Please design the seal behind a service cover on the front of a greenhouse robot's hull. Track driver and contactors sit behind it; outside there are drips, dust and splashed soil.

Measure from the centre of the opening, on the sheet's outer face. The opening is 288 mm wide and 70 high, with 8 mm corners. The flat cover is 326 x 108 mm. Eight standoffs hold it 3.0 mm off the sheet. They are 7.1 mm in diameter and stand at ±50 and ±150 mm across, ±46 mm up and down. Their M5 threads run right through the sheet into the hull, and the cover's screws are set in them with medium threadlocker. The cover comes off for service, and the seal should then stay on the hull. Twenty a year.

The standoffs fix the gap at 3.0 mm, so the seal's thickness alone sets its squeeze. Closed-cell foam 4.5 mm thick is pressed by a third: enough to follow uneven paint, without bowing the cover between its screws.

The frame follows the opening's edge and is 6 mm wide, so it measures 300 x 82 mm outside. Its long sides then end 41 mm from the middle, and the standoffs begin at 42.4. The screws thus stay outside the sealed line. But their threads lead into the hull past the foam, so the threadlocker must close them: it goes all round each thread, and on afresh whenever the cover has been off.

It is cut in one piece from sheet, with 8 mm inside and 14 mm outside corners, so there is no joint to leak. A self-adhesive back holds it to the hull.

The model, in build123d:

```python
"""Nose hatch seal."""

from build123d import *

class Sizes:
    """A set of named sizes."""

    def __init__(self, **sizes):
        self.__dict__.update(sizes)


OPENING_CORNER = 8
NOSE_HATCH = Sizes(at=(20, 240), size=(288, 70), cover=(326, 108), sheet=3, seal=(6, 4.5), screws=[(y, z) for y in (-150, -50, 50, 150) for z in (-46, 46)])  # in front of track driver and contactors


def done(builder, holes=(), section=None):
    """The finished solid. Its hole table and half section stay empty for this seal."""
    part = builder.part
    part.holes, part.section = list(holes), section
    return part


def make_frame_seal(long, wide, width, thick):
    """Foam round a rectangular opening, as cut."""
    with BuildPart() as seal:
        with BuildSketch():
            RectangleRounded(long + 2 * width, wide + 2 * width, OPENING_CORNER + width)
            RectangleRounded(long, wide, OPENING_CORNER, mode=Mode.SUBTRACT)
        extrude(amount=thick)
    return done(seal)


result = make_frame_seal(*NOSE_HATCH.size, *NOSE_HATCH.seal)
```
